A robot arm stands on a short column, and your plate is the column's foot. Datum is the column's axis, on the top of the frame's rails.

Two rails run lengthwise under the plate, 60 mm wide, with their middles at y ±170. They have welded-in sleeves for M10 bolts at x ±120, y ±170. The column is a 120 mm square tube, welded on top, with a rib on each face that reaches 140 mm from the axis. The cabinet's deck surrounds the plate with an opening of 306 x 406 mm, corners R18.

The arm can jerk with 1,150 N m of tipping moment in any direction, thousands of times a day. The column must come off as a unit. 50 a year, indoors.

The sleeves set the bolt pattern and the deck's opening sets the outline: 300 x 400 mm with R15 corners, which leaves 3 mm all round. The plate is S235, laser cut, as it has to be welded to the column.

Thickness follows from tipping sideways. The pair of bolts on one side then pulls with 1,150 / 0.34 = 3,380 N, 110 mm from the column's face. Without counting the ribs, 15 mm gives 3,380 × 110 / (300 × 15²/6) = 33 MPa. That is low enough for constant jerking, and the plate stays flat on the rails.

Four 11 mm holes take the M10 bolts. A 60 mm hole in the middle lies inside the column, clear of its weld. The plate is powder coated together with the column after welding.

CAD program (FreeCAD, mm):

```python
"""Column plate."""

import FreeCAD as App
import Part
from FreeCAD import Vector

CLEAR = {2: 2.4, 2.5: 2.9, 3: 3.4, 4: 4.5, 5: 5.5, 6: 6.6, 8: 9, 10: 11, 12: 13.5, 16: 17.5}


def grid_of(dx, dy, z):
    """Places on the four corners of a rectangle."""
    return [Vector(i * dx / 2, j * dy / 2, z) for i in (-1, 1) for j in (-1, 1)]


POST_Y = 170
COLUMN_PLATE = (300, 400, 15)
COLUMN_BOLTS = (240, 2 * POST_Y)

width, length, t = COLUMN_PLATE
plate = Part.makeBox(width, length, t, Vector(-width / 2, -length / 2, 0))
corners = [e for e in plate.Edges if abs(e.CenterOfMass.z - t / 2) < 1e-6]
plate = plate.makeFillet(15, corners)

holes = [Part.makeCylinder(30, t)]
holes += [Part.makeCylinder(CLEAR[10] / 2, t, place) for place in grid_of(*COLUMN_BOLTS, 0)]

result = plate.cut(holes)
Part.show(result)
```
